Two of these pieces, side by side, join a tote fork to its mounting plate. The fork's rear member is a level round steel tube, 42 mm in diameter. Take its axis as datum: the plate's flat, upright face lies 130 mm behind it. The pieces stand upright and square to the tube, 28 mm either side of the fork's middle, and are welded to both tube and plate.

On the plate, M10 screw heads start 35 mm above and below the tube's level; leave those zones free for a key. In a hard stop the fork tilts about the tube with 400 N m, shared by the pair. It works indoors and is painted. At two a fork, we need 3,000 a year.

The load lies in the plane of the piece, so a flat plate on edge does the job. I laser cut it from 5 mm S235, which welds well to tube and plate.

The tube passes through a 42.3 mm hole, so the weld runs all round it and the hole centres the piece on the tube. It can still slide along the tube, so a jig holds it 28 mm from the fork's middle during welding. Round the hole the end is a half circle of 28 mm radius, which leaves 6.85 mm of steel. From there the piece runs back 130 mm at a constant height of 56 mm, and ends square on the mounting plate. Its edges stay 7 mm away from the screw heads' zones.

The weakest section is through the hole. Even if the pair took the whole 400 N m there, the stress would be 400,000/2,970 = 135 MPa, under the steel's 235. At the plate the moment is higher, as the load's force has 130 mm more lever. With the load halfway along the tines, 520 mm in front of the tube, it is 400 x 650/520 = 500 N m. The full height works there, so the stress is about 96 MPa.

CAD program (CadQuery, mm):

```python
"""Fork web. From the plate to the back tube.

Drawn lying flat: the origin is on the tube's axis, x points away from the plate, y up, and z along the tube.
"""

import cadquery as cq

FLANGE_Y = 135
FORK_PLATE_T = 10
FORK_BACK = 275
BACK_TUBE = (42, 2)
WEB_T = 5

reach, half = FORK_BACK - FLANGE_Y - FORK_PLATE_T, BACK_TUBE[0] / 2 + 7

result = (
    cq.Workplane("XY")
    .moveTo(0, -half)
    .threePointArc((half, 0), (0, half))
    .lineTo(-reach, half)
    .lineTo(-reach, -half)
    .close()
    .moveTo(0, 0)
    .circle((BACK_TUBE[0] + 0.3) / 2)
    .extrude(WEB_T)
)
```
